Please design the hub for the driven wheels of a welding carriage; each carriage has four, so 1,600 a year.

Measure from the hub's inner face, which rests against a ring on the axle. The axle's journal is 10 mm and ends 13.7 mm from that face. A 3 × 3 × 10 mm parallel key sits in it, 1.8 mm deep, from 1.9 to 11.9 mm. An M4 cap screw with a 16 × 1.2 mm washer closes the axle's end; the washer must seat on the axle and not clamp the hub. Nothing may stand out beyond the wheel's outer face.

A rubber tread, 50 mm outside and 20 mm wide, will be vulcanised on the hub and needs about 5 mm of thickness. It must not creep sideways.

The wheel carries 200 N and up to 4.2 N·m, on plate at up to 100 °C.

Torque goes through the key: 4.2 N·m at 5 mm radius is 840 N. The key bears on the hub over 1.2 × 7 mm, which gives 100 MPa. Aluminium 6061-T6 carries that.

The hub is turned, with rim, dish and bore in one chucking so that the tread runs true. The keyway is broached afterwards. The bore is 10.02 mm.

The rim is 40 mm across and 20 mm wide, which leaves 5 mm for rubber. A groove 4 mm wide and 1 mm deep round its middle locks the tread sideways.

A dish of 32 mm diameter, 6.5 mm deep, leaves a web of 13.5 mm. That is 0.2 mm shorter than the axle, so the washer seats on steel. The screw head ends at 18.9 mm, inside the wheel's face.

Six 8 mm holes take about 11 g out of the web. The keyway lies between two of them.

The model, in build123d:

```python
"""Wheel hub."""

import math
from functools import cache
from typing import NamedTuple
from build123d import *

PZ = (0, 0, 1)
PITCH = {2: 0.4, 3: 0.5, 4: 0.7, 5: 0.8, 6: 1, 8: 1.25, 10: 1.5, 12: 1.75, 14: 1.5, 16: 2}  # ISO metric coarse; M14 is fine
TAP_DRILL = {2: 1.6, 3: 2.5, 4: 3.3, 5: 4.2, 6: 5, 8: 6.8, 10: 8.5, 12: 10.2, 14: 12.5, 16: 14}
LEAD_IN = 0.5


def sin(angle):
    return math.sin(math.radians(angle))


def cos(angle):
    return math.cos(math.radians(angle))


def tan(angle):
    return math.tan(math.radians(angle))


def frame(at, z=PZ, x=None):
    """The place whose origin lies at `at`, with its Z along z."""
    return Plane(origin=at, x_dir=x, z_dir=z).location


class Bore(NamedTuple):
    """A hole that starts at `at` and runs `along`. kind: drill, flat (flat-bottomed), tap, ream or bore. sink: its mouth's diameter at 90 degrees."""
    at: tuple
    along: tuple
    d: float
    depth: float
    kind: str = "drill"
    blind: bool = False
    sink: float = 0

    @property
    def pilot(self):
        """The drill that goes in first."""
        if self.kind == "ream":
            return round(self.d - 0.2, 1) if self.d <= 13 else math.floor(2 * self.d - 0.6) / 2
        return TAP_DRILL[self.d] if self.kind == "tap" else self.d

    @property
    def pilot_depth(self):
        return self.depth + self.blind * (2.5 * PITCH[self.d] if self.kind == "tap" else 0.6 if self.kind == "ream" else 0)


WHEEL_W = 20
RIM_D = 40
WHEEL_DISH_D = 32
WHEEL_DISH = 6.5
TYRE_RIB_W = 4
TYRE_RIB_H = 1
WEB_HOLES, WEB_HOLE_D, WEB_HOLE_R = 6, 8, 11.5
AXLE_D = 10
WHEEL_KEY = (3, 10, 1.8, 1.4)


def eased(section):
    """The corners of a half section (r, z); a third number breaks that corner by a chamfer."""
    points = []
    for before, (r, z, *chamfered), after in zip(section[-1:] + section[:-1], section, section[1:] + section[:1]):
        if chamfered:
            points += [(r + (p[0] - r) * chamfered[0] / math.dist(p[:2], (r, z)), z + (p[1] - z) * chamfered[0] / math.dist(p[:2], (r, z)))
                       for p in (before, after)]
        else:
            points.append((r, z))
    return points


def half_section(section):
    with BuildSketch(Plane.XZ) as half:
        Polygon(*eased(section), align=None)
    return half.sketch


def hole_shape(hole):
    r, mouth = hole.d / 2, max(hole.sink, hole.d) / 2
    section = [(0, -0.5), (mouth, -0.5), *([(mouth, 0), (r, mouth - r)] if hole.sink else []), (r, hole.depth)]
    if hole.blind and hole.kind in ("drill", "tap", "ream"):
        section += [(hole.pilot / 2, hole.depth), (hole.pilot / 2, hole.pilot_depth)] * (hole.kind != "drill")
        section.append((0, hole.pilot_depth + hole.pilot / 2 / tan(70)))
    else:
        section.append((0, hole.depth))
    return Solid.revolve(Face(Wire.make_polygon([(u, 0, v) for u, v in section])), 360, Axis.Z).moved(frame(hole.at, hole.along))


def make_holes(holes):
    """Drills, reams and taps the piece that is being built."""
    add([hole_shape(hole) for hole in holes], mode=Mode.SUBTRACT)


def block(xs, ys, zs, mode=Mode.ADD):
    with Locations((sum(xs) / 2, sum(ys) / 2, sum(zs) / 2)):
        Box(abs(xs[1] - xs[0]), abs(ys[1] - ys[0]), abs(zs[1] - zs[0]), mode=mode)


def keyway(bore, key, zs):
    """DIN 6885, toward +X."""
    block((0, bore / 2 + key[3]), (-key[0] / 2, key[0] / 2), zs, Mode.SUBTRACT)


TYRE_RIB = [(RIM_D / 2 - TYRE_RIB_H * inner, (WHEEL_W + s * TYRE_RIB_W) / 2) for inner, s in ((0, -1), (1, -1), (1, 1), (0, 1))]
HUB_BORE = AXLE_D + 0.02
HUB_SECTION = [
    (HUB_BORE / 2, 0, 0.3), (RIM_D / 2, 0), *TYRE_RIB, (RIM_D / 2, WHEEL_W), (WHEEL_DISH_D / 2, WHEEL_W, LEAD_IN),
    (WHEEL_DISH_D / 2, WHEEL_W - WHEEL_DISH), (HUB_BORE / 2, WHEEL_W - WHEEL_DISH)]
HUB_HOLES = [Bore((WEB_HOLE_R * cos(a), WEB_HOLE_R * sin(a), 0), PZ, WEB_HOLE_D, WHEEL_W - WHEEL_DISH) for a in range(180 // WEB_HOLES, 360, 360 // WEB_HOLES)]


@cache
def make_wheel_hub():
    with BuildPart() as hub:
        revolve(half_section(HUB_SECTION), Axis.Z)
        keyway(AXLE_D, WHEEL_KEY, (0, WHEEL_W))
        make_holes(HUB_HOLES)
    return hub.part


result = make_wheel_hub()
```
